- Sits where a piston's stem passes through the end wall of an air cylinder. It guides the stem, seals it, and stops the piston.
- Wall: hardened steel, z = 7.9 to 10.2, with a 17 mm bore. Cylinder pressure, up to 7 bar, is on the upper side.
- Stem: 11.8 mm, with an 11.9 mm upper part that also enters during the stroke. It slides 10.8 mm, about 200 double strokes a day, greased.
- Seal available: an O-ring of 11.5 mm bore and 1.5 mm cord. On the stem, only the length that passes z = 4.8 to 6.8 is finished for it.
- Piston: must stop with its underside at z = 11, at up to 1,163 N.
- Below the wall, a moving part leaves a room 23 mm across, down to z = 3.7.
- Above the wall, the piston's cup leaves 38 mm across.
- 600 a year.

A steel stem sliding in a steel wall would wear the seal's running face, so the guide is phosphor bronze. The press seat, bore and seal groove are turned in one chucking and stay concentric; then the bush is parted off and faced.

The bore is 12 mm, which clears both diameters of the stem. The groove is 2 mm wide at z = 4.8 to 6.8 and leaves 1.3 mm for the 1.5 mm cord, a squeeze of 13%.

The press seat is 17.04 mm, over the thickness of the wall. Below it the bush drops to 16.8 mm, so it enters freely before it presses.

A 20 mm flange, 0.8 mm thick, sets the depth and takes the piston's stop at z = 11. The 1,163 N spread over roughly 190 mm² make about 6 MPa. The lower end is at z = 4, which leaves 0.3 mm to the moving part.

The model, in build123d:

```python
"""Stem bush."""

from build123d import *

LEAD_IN = 0.3
PILOT_LEAD = 0.6
GROOVE_W = 2
STEM_GLAND = 1.3
DOME_Z = 10.2
WEB_Z = 7.9
BUSH_D, BUSH_PRESS, BUSH_LEAD, BUSH_FLANGE_D = 17, 0.04, 0.1, 20
BUSH_Z, BUSH_TOP, STEM_GROOVE_Z = 4, 11, 5.8
STEM_BORE = 12
STEM_D = 11.8


def section(points):
    """Half a section through Z, from (radius, z) corners."""
    with BuildSketch(Plane.XZ, mode=Mode.PRIVATE) as sketch:
        Polygon(*points, align=None)
    return sketch.sketch


def bush_flank():
    """The stem bush's lead, press seat and flange, from its lower end."""
    lead, seat = BUSH_D / 2 - BUSH_LEAD, (BUSH_D + BUSH_PRESS) / 2
    return [(lead - LEAD_IN, BUSH_Z), (lead, BUSH_Z + LEAD_IN), (lead, WEB_Z - PILOT_LEAD), (seat, WEB_Z), (seat, DOME_Z),
            (BUSH_FLANGE_D / 2, DOME_Z), (BUSH_FLANGE_D / 2, BUSH_TOP)]


bore, groove = STEM_BORE / 2, STEM_D / 2 + STEM_GLAND
low, high = STEM_GROOVE_Z - GROOVE_W / 2, STEM_GROOVE_Z + GROOVE_W / 2
with BuildPart() as bush:
    revolve(section([
        *bush_flank(), (bore + LEAD_IN, BUSH_TOP), (bore, BUSH_TOP - LEAD_IN),
        (bore, high), (groove, high), (groove, low), (bore, low), (bore, BUSH_Z)]), Axis.Z)

result = bush.part
```
